- Long edge member of a carrier robot's load frame, one on each side. It ties the cross bars to the plates that stand at the front and rear of the load.
- Datum: its own axis, lengthwise from the front plate's hoop.
- Hoops of 20 mm steel tube join it at 0 and 1,455 mm.
- Cross bars, 20 mm square, join it from inside at 75, 405, 1,055 and 1,355 mm, centred on its axis. They carry the payload to the chassis.
- Outside, bent tube guards join at 95, 475, 945 and 1,325 mm.
- Free height: 14.5 mm below the axis to a fender, 24 mm above it to a side rail.
- In a hard stop the crates press on a hoop with 330 N, 110 mm above the axis, shared by both sides.
- Hands touch it. Outdoor use; 240 a year.

This member is straight and lightly loaded, so a plain sawn tube does the job: 20 x 1.5 mm S235, 1,479 mm long. All holes and notches are left to the pieces that join it. The saw cut is its only operation, and one piece fits either side.

With a 20 mm diameter it lines up with the square cross bars at top and bottom. It leaves 4.5 mm above the fender and 14 mm under the side rail.

The hard stop bends it between the hoop and the nearest cross bar. Each tube takes 330 x 110 / 2 = 18,150 N mm, and its section modulus is 375 mm³, so it sees about 48 MPa. The wall is thick enough to weld without burning through.

It runs 12 mm past each hoop's axis. That leaves 2 mm beyond the hoop's tube for the weld, and an open end that takes a plastic plug where hands would meet a raw edge.

The part in FreeCAD (millimetres):

```python
"""Deck tube, along y; the origin lies on its axis at mid-length, 727.5 mm behind the front hoop."""

import FreeCAD as App
import Part
from FreeCAD import Vector

TUBE_D = 20
TUBE_WALL = 1.5
HOOD_Y, BULKHEAD_Y, DECK_TUBE_OVER = -285, 1170, 12

DECK_TUBE_L = BULKHEAD_Y - HOOD_Y + 2 * DECK_TUBE_OVER


def make_deck_tube():
    start = Vector(0, -DECK_TUBE_L / 2, 0)
    along = Vector(0, 1, 0)
    tube = Part.makeCylinder(TUBE_D / 2, DECK_TUBE_L, start, along)
    bore = Part.makeCylinder(TUBE_D / 2 - TUBE_WALL, DECK_TUBE_L, start, along)
    return tube.cut(bore)


result = make_deck_tube()
Part.show(result)
```
